Four jets that wash a car's roof stand beside a level water pipe, and each needs a stub that feeds it and holds it. The pipe is 60.3 mm in diameter with a 4 mm wall and an 11 mm hole in its side; at the other end sits an elbow with a parallel Rp 1/4 thread, whose corner is 197 mm from the pipe's axis and whose face is 22 mm from that corner. The stub carries 5.6 L/min at 100 bar and the jet's upward push of 13 N, in spray with detergent, the elbow must be tight when it points straight down, and 800 are needed a year.

The stub is turned from thick-walled stainless tube, 14 mm outside and 8 mm inside, and welded to the pipe. Water moves through it at 1.9 m/s. The jet's push at the elbow bends it with about 2.2 N m, or 9 MPa.

A spigot 10.9 mm in diameter and 4 mm long drops into the pipe's hole and centres the stub. It is as long as the wall is thick, so it doesn't stand into the flow. The shoulder behind it rests on the pipe and sets the length: 155 mm from there to the tip.

The outer 16 mm carry a taper R 1/4 thread. It is tight 10 mm in, and the rest is spare, so that the elbow can be turned on until it points down.

The part in build123d (millimetres):

```python
"""Branch. z runs outward along the stub from its shoulder, which rests on the pipe 30.15 from the pipe's axis."""

from build123d import *

BSP_4 = 13.16
NIPPLE_D, NIPPLE_BORE, NIPPLE_END = 14, 8, 16
NIPPLE_SEAT = 11
NIPPLE_SPIGOT = 4
BRANCH_L = 155
UP = (Align.CENTER, Align.CENTER, Align.MIN)
CUT = Mode.SUBTRACT
Z = Vector(0, 0, 1)


def rod(d, z0, z1, mode=Mode.ADD):
    with Locations((0, 0, z0)):
        Cylinder(d / 2, z1 - z0, align=UP, mode=mode)


def rims(builder, *circles):
    """The round edges about z, each named by diameter and height."""
    return [e for e in builder.edges().filter_by(GeomType.CIRCLE) if any(abs(2 * e.radius - d) < 0.25 and (e.arc_center - Z * z).length < 0.01 for d, z in circles)]


length = BRANCH_L

with BuildPart() as nipple:
    rod(NIPPLE_SEAT - 0.1, -NIPPLE_SPIGOT, 0)
    rod(NIPPLE_D, 0, length - NIPPLE_END)
    rod(BSP_4, 0, length)
    rod(NIPPLE_BORE, -NIPPLE_SPIGOT, length, CUT)
    chamfer(rims(nipple, (BSP_4, length)), 1)

result = nipple.part
```
